- One of two jaws of an underwater gripper; the other jaw's thin tip locks into this one.
- Datum: this jaw's pivot, with the gripper shut. The centre plane lies 17 mm to the side.
- Pivot: shoulder screw Ø4.98 between cheeks 14.4 mm apart. A wall closes the gap between them 8.5 mm behind the pivot.
- Drive: a Ø5 pin on the centre plane, level with the pivot when shut. It moves 13.5 mm forward to open the jaw, and 0.8 mm back beyond shut to lock the tips.
- The pin sits in a tongue 4.6 mm thick at mid-height. This jaw may use only the space below it; the other jaw's tail runs above. Behind the pin, at 11.5 mm, the rod widens to Ø12.
- Other jaw's tip: 3.5 mm thick at its end and up to 5 mm where the jaws cross, about 104 mm ahead, crossing the centre by 5 mm.
- Loads: 500 N from the pin; 90 N of grip 75 mm ahead.
- Sand, seawater; 150 a year.

The pin must swing the jaw while it runs straight, so the tail has a slot 5.3 mm wide for it to slide in. The jaw is milled from 6061-T6 plate, tumbled, and hard-anodised against sand.

The body is 14 mm thick and fills the cheeks with 0.2 mm on each side. The tail is cut down to 4.5 mm, to pass under the tongue. It is 13 mm wide round the slot, with a waist in its back for the rod's shoulder. This slotted tail is the weak spot: I estimate 216 MPa with the jaw fully open, close enough to the alloy's yield to need a test.

The finger is about 9 mm wide at 32 mm ahead of the pivot, where 90 N × 43 mm gives some 20 MPa. A side cutter splits the tip with a 6 mm slot. This leaves two 4 mm prongs. With the tips locked and both jaws centred between the cheeks, the other jaw's tip has 0.5 mm on each side where it is thickest.

CAD program (build123d, mm):

```python
"""Fork jaw."""

import math
from build123d import *

def outline(corners):
    """A face from corners (x, y), or (x, y, radius) where the corner is rounded."""
    face = Face(Wire.make_polygon([c[:2] for c in corners]))
    for x, y, radius in (c for c in corners if len(c) > 2):
        face = face.fillet_2d(radius, [face.vertices().sort_by_distance((x, y, 0))[0]])
    return face if face.normal_at().Z > 0 else -face


PIVOT_X = 17
PIVOT_D = 5
STROKE = 13.5
JAW_PIN = (5, 14)
JAW_T = 14
JAW_TAIL_T = 4.5
JAW_STEP_X = -7
FORK_W = 6
JAW_BORE, JAW_SLOT_W = PIVOT_D + 0.05, JAW_PIN[0] + 0.3  # the pin is grooved, and its ridges pass the other jaw's slot, cut alike, as it is driven in
FORK_D = 40
FORK_AT = (-25, 106)
JAW_SLOT = (PIVOT_X - 0.3, math.hypot(PIVOT_X, STROKE) + 0.3)
JAW_TAIL_L, JAW_TAIL_W, JAW_WAIST = 26.5, 13, (-10.5, -4.5, 6.5)
JAW_TAIL = [(-4, JAW_TAIL_W / 2, 5), (-JAW_TAIL_L, JAW_TAIL_W / 2, 5), (-JAW_TAIL_L, -JAW_TAIL_W / 2, 5), (-15, -JAW_TAIL_W / 2, 5), JAW_WAIST]
JAW_OUTLINE = [*JAW_TAIL, (-4, -7, 6), (6.5, -7, 6.5), (10, 30, 150), (7.5, 76, 70), (-2, 97, 22), (0.1 - PIVOT_X, 104.5, 0.8),
               (0.1 - PIVOT_X, 101, 0.8), (-6, 92, 20), (0.5, 74, 50), (1, 32, 120)]  # as shut: x outward, y forward


def jaw_blank():
    with BuildPart(mode=Mode.PRIVATE) as jaw:
        with BuildSketch(Plane.XY.offset(-JAW_T / 2)):
            add(outline(JAW_OUTLINE))
            Circle(JAW_BORE / 2, mode=Mode.SUBTRACT)
            with Locations((-sum(JAW_SLOT) / 2, 0)):
                SlotCenterToCenter(JAW_SLOT[1] - JAW_SLOT[0], JAW_SLOT_W, mode=Mode.SUBTRACT)
        extrude(amount=JAW_T)
        with Locations((JAW_STEP_X, 0, JAW_TAIL_T - JAW_T / 2)):  # the tails pass each other above and below the rod's tongue
            Box(2 * PIVOT_X, 2 * PIVOT_X, JAW_T, align=(Align.MAX, Align.CENTER, Align.MIN), mode=Mode.SUBTRACT)
    return jaw.part


with BuildPart() as jaw:
    add(jaw_blank())
    with Locations(FORK_AT):
        Cylinder(FORK_D / 2, FORK_W, mode=Mode.SUBTRACT)

result = jaw.part
```
